This plate closes the underside of a heat press's base. Measured from the column's axis, two steel box beams stand on it, 50 mm wide and 477 mm long, running forwards at 35° to either side. Two 22 mm square cross tubes carry it from below, with centrelines 307 mm in front of the axis and 12 mm behind it. Two upright 20 mm posts must be held at their feet: one 77 mm to the left and 11 mm behind, the other 135 mm to the left and 20 mm behind. When a station is clamped, the plate takes up to 25 kN of compression along the beam under that station. All joints are permanent, the press stands indoors, and 300 are needed a year.

The plate works as the bottom flange of both beams, so it follows them in a V and leaves out the area between. I make it from 6 mm S355, laser cut and powder coated with the weldment.

Each leg is 58 mm wide, which leaves a 4 mm ledge on both sides of the beam for the weld. The stress is 25,000 / (58 × 6) = 72 MPa. The legs run 467 mm from the axis. The front cross tube crosses them at about 375 mm, so each leg spans the tube's full width.

A 132 mm round joins the legs, and a 44 mm wide ear reaches out to the posts. The posts stand in 20.4 mm holes and are welded there from above, which fixes their places without a jig for each. Their feet end flush with the plate's underside, because the rear cross tube runs beneath both holes. All six inner corners on the round have 10 mm radii, so that no sharp notch sits where the legs meet. That includes the corner where the left leg leaves the round on the ear's side: left sharp, it would be a notch in a leg that is loaded whenever its station is clamped.

The part in OpenSCAD (millimetres):

```openscad
// Base plate.

$fn = 96;

SWING = 35;
BASE_T = 6;
BEAM = 50;
BEAM_L = 477;
FLANGE_D = 132;
TIE_X = -135; // the outer post, from the column's axis
TIE_Y = 20;
POST_D = 20; // both posts' diameter and direction, and the inner post's distance from the axis
POST_ANGLE = atan2(TIE_Y, TIE_X);
STOP_R = 78;
STOP_AT = [STOP_R * cos(POST_ANGLE), STOP_R * sin(POST_ANGLE)];

// Round under the column, with a leg along each beam and an ear for the two posts.
module pedestal_outline(reach) {
    leg_w = BEAM + 8;
    ear_w = POST_D + 24;

    difference() {
        // all six inner corners on the round
        offset(r = -10) offset(delta = 10) {
            circle(d = FLANGE_D, $fn = 192);
            for (angle = [-90 - SWING, -90 + SWING])
                rotate(angle)
                    translate([0, -leg_w / 2])
                        square([reach, leg_w]);
            // ear
            hull()
                for (p = [[0, 0], [TIE_X, TIE_Y]])
                    translate(p) circle(d = ear_w);
        }

        // holes
        for (p = [STOP_AT, [TIE_X, TIE_Y]])
            translate(p) circle(d = POST_D + 0.4);
    }
}

linear_extrude(BASE_T)
    pedestal_outline(BEAM_L - 10);
```
